The lifting linkages under our scrubbing robot need a pivot that a mechanic can take out on the floor of the workshop. One machine has 18 of them, so 900 a year.

Each joins a plate to a link that swings against it. Measured from the plate's outer face: the plate is 6 mm thick with a 10 mm bore, then comes a 2 mm gap, then the link, also 6 mm thick. The link holds a dry-running plastic bush of 10 mm bore whose 1 mm flange sits in the gap. About 1 mm of end play is welcome.

The worst load is 2,800 N across the pivot, when a lift actuator stalls because the squeegee, which hangs out behind its links, is caught on something. Movement is slow and through small angles. Everything there is splashed with dirty water and detergent.

Splash and a plastic bush both call for a smooth pin that does not rust, so it is turned from cold-drawn 304 bar and passivated.

The shank is 9.94 mm, which slides into the plate's 10 mm bore and runs freely in the bush. A 15 mm head, 3 thick, stops it on one side. On the other, a groove of 8 mm diameter takes a standard E-clip, so the pin comes out without a press. The groove starts 15 mm from the head: the stack is 14, which leaves the 1 mm of play.

The middles of plate and link are 8 mm apart. 2,800 × 8 = 22.4 N m on a modulus of 96 mm³ gives 233 MPa at most. Annealed 304 yields at 205, so a pin of that bar is 14% overloaded and may bend. The cold-drawn bar has a yield of at least 350 MPa, one and a half times the stress. The order states that yield, since 304 bar is also sold annealed. The groove lies outside the loaded length. A 0.8 mm chamfer leads the tip through the bush.

CAD program (build123d, mm):

```python
"""Pivot pin."""

from build123d import *

LINK_T = 6
PIN_D = 10
CHEEK_T, PIVOT_PLAY = 6, 1


def spun(*profile):
    """A solid of revolution about z from (diameter, z) or (diameter, z, chamfer)."""
    points = []
    for before, corner, after in zip(profile[-1:] + profile[:-1], profile, profile[1:] + profile[:1]):
        p = Vector(corner[0] / 2, 0, corner[1])
        points += [p + (Vector(q[0] / 2, 0, q[1]) - p).normalized() * corner[2] for q in (before, after)] if corner[2:] else [p]
    return Solid.revolve(Face(Wire.make_polygon(points)), 360, Axis.Z)


def turned(*profile, place=Location(), mode=Mode.ADD):
    add(place * spun(*profile), mode=mode)


PIVOT_GRIP = LINK_T + 1 + 2 * PIVOT_PLAY + CHEEK_T
grip = PIVOT_GRIP

d = PIN_D - 0.06
with BuildPart() as pin:  # cold-drawn 304, yield at least 350 MPa; annealed bar may bend
    turned((0, 3), (15, 3, 0.5), (15, 0), (d, 0), (d, -grip), (8, -grip), (8, -grip - 1.05), (d, -grip - 1.05), (d, -grip - 3.5, 0.8), (0, -grip - 3.5))

result = pin.part
```
